This head closes the resist side of the dispense pump. Heights run from its underside, which presses on a film in an 80 mm recess; x points to the feed pump.

The film flexes over 69 mm and rises by 8.1 mL. A 2 mm pin at x = -38.9 mm, standing 2.25 mm up, must stop the head turning. A clamp ring, 96 mm outside and 70.5 mm inside, bears on the head at 4.5 mm. Its top, at 7.5 mm, rises 5 mm for removal.

Resist arrives from the +x side and leaves for the nozzle; no air may stay behind. Both lines use stubs with an M8 x 0.75 thread and an 11 mm shoulder, sealing 8.3 mm below it. Their fitting nuts, 16.5 mm over corners, start 12 mm from the port.

Proof pressure is 8 bar, with PGMEA and ethyl lactate. 300 a year.

Resist wets the whole inside, so the head is 316L, turned in two chuckings with the slanted port and the pin's notch milled.

The dome is 5.6 mm deep and holds just over 9.5 mL, so the film's 8.1 mL doesn't fill it, though the film runs slack and may touch it. The outlet leaves from its top, where air collects. Under the rim, a 1.2 mm groove squeezes a 1.5 mm O-ring by 20%.

The inlet slants up at 30° from the cone's side, 14 mm up. A level port there would put its nut 5.7 mm up, into the ring. Slanted, the nut also lets the ring rise. Both sockets seal at their floor, ahead of the thread, so the threads stay dry.

At the cone's foot the wall thins to 2.7 mm. A flat clamped plate that thin would see 0.75 x 0.8 x 37² / 2.7² = 113 MPa, below yield. Only 0.8 mm separates the slanted socket from the dome, so the head needs a proof test.

CAD program (build123d, mm):

```python
"""Dispense head."""

from collections import namedtuple
from math import cos, radians, sin, tan
from build123d import *

Nose = namedtuple("Nose", "d pitch core relief thread_end tap depth land gland")
STUB_NOSE = Nose(8, 0.75, 7, 1.2, 6, 7.15, 8.3, 4.6, 0.8)  # O-ring 4.5 x 1
HEAD_D = 80
HEAD_T = 4.5
KEY_R = 38.9
NOTCH = 2.5
DISH_D = 69
DISH_FLOOR = 12
DISH_BLEND = 20
DISH_H = 5.6
RIM_GROOVE, GROOVE_W, GROOVE_H = 71.8, 2.1, 1.2  # O-ring 69 x 1.5, stretched 1% so that it stays in
CONE_FOOT, CONE_TOP, CONE_Z, CONE_H, SLANT, SLANT_AT, SLANT_DEPTH = 44.5, 31, 6, 20, 30, (18.4, 0, 14), 20
BASE_D = 70
BOSS_SPOT = 12
BOSS_SUNK = 1.2
STUB_BORE = 3.2
CUT = Mode.SUBTRACT
UP = (Align.CENTER, Align.CENTER, Align.MIN)


def frame(origin, z, x=None):
    return Plane(origin, x_dir=x, z_dir=z).location


def rod(d, z0, z1, mode=Mode.ADD):
    with Locations((0, 0, min(z0, z1))):
        Cylinder(d / 2, abs(z1 - z0), align=UP, mode=mode)


def cone(d0, z0, d1, z1, mode=Mode.ADD):
    with Locations((0, 0, z0)):
        Cone(d0 / 2, d1 / 2, z1 - z0, align=UP, mode=mode)


def turned(*points, mode=Mode.ADD):
    """Revolves an outline of (diameter, z) about z."""
    with BuildSketch(Plane.XZ) as section:
        Polygon(*[(d / 2, z) for d, z in points], align=None)
    revolve(section.sketch, Axis.Z, mode=mode)


def drilled(d, depth):
    """A blind hole with its point, down from the current places."""
    rod(d, -depth, 0, CUT)
    cone(0, -depth - d / 2 / tan(radians(59)), d, -depth, CUT)


def nose_socket(nose):
    rod(nose.d, -nose.tap, 0, CUT)
    rod(nose.d - nose.pitch, -nose.depth, 0, CUT)


def rim_groove(z0, z1):
    inner, outer = RIM_GROOVE - GROOVE_W, RIM_GROOVE + GROOVE_W
    turned((inner, z0), (outer, z0), (outer, z1), (inner, z1), mode=CUT)


def dish(rim_z, rise):
    """Half of the pumping chamber: a small flat, a dome and a blend into the rim, all tangent."""
    span = (DISH_D - DISH_FLOOR) / 2
    share = 2 * DISH_BLEND * abs(rise) / (span**2 + rise**2)
    foot, knee, edge = (DISH_FLOOR / 2, rim_z + rise), (DISH_D / 2 - share * span, rim_z + share * rise), (DISH_D / 2, rim_z)
    with BuildSketch(Plane.XZ) as section:
        with BuildLine():
            Polyline(edge, (0, rim_z), (0, rim_z + rise), foot)
            TangentArc(foot, knee, tangent=(1, 0))
            TangentArc(edge, knee, tangent=(-1, 0))
        make_face()
    revolve(section.sketch, Axis.Z, mode=CUT)


NOTCH_R = KEY_R + 0.1


def notch(side):
    with BuildSketch() as s:
        SlotCenterPoint((side * (NOTCH_R + NOTCH), 0), (side * NOTCH_R, 0), NOTCH)
    extrude(s.sketch, HEAD_T, dir=(0, 0, 1), mode=CUT)


SLANT_PORT = frame(SLANT_AT, (cos(radians(SLANT)), 0, sin(radians(SLANT))), (-sin(radians(SLANT)), 0, cos(radians(SLANT))))


def chamber(key_side):
    """The flange, with its O-ring groove and the pin's notch, and the upper half of the pumping chamber."""
    rod(HEAD_D - 0.1, 0, HEAD_T)
    dish(0, DISH_H)
    rim_groove(0, GROOVE_H)
    notch(key_side)


def stub_port(depth):
    rod(BOSS_SPOT, -BOSS_SUNK, 1.5, CUT)
    drilled(STUB_BORE, depth)
    with Locations((0, 0, -BOSS_SUNK)):
        nose_socket(STUB_NOSE)


with BuildPart() as p:
    rod(BASE_D, 0, CONE_Z)
    cone(CONE_FOOT, CONE_Z, CONE_TOP, CONE_H)
    chamber(-1)
    with Locations((0, 0, CONE_H)):
        stub_port(CONE_H)
    with Locations(SLANT_PORT):
        stub_port(SLANT_DEPTH)

result = p.part
```
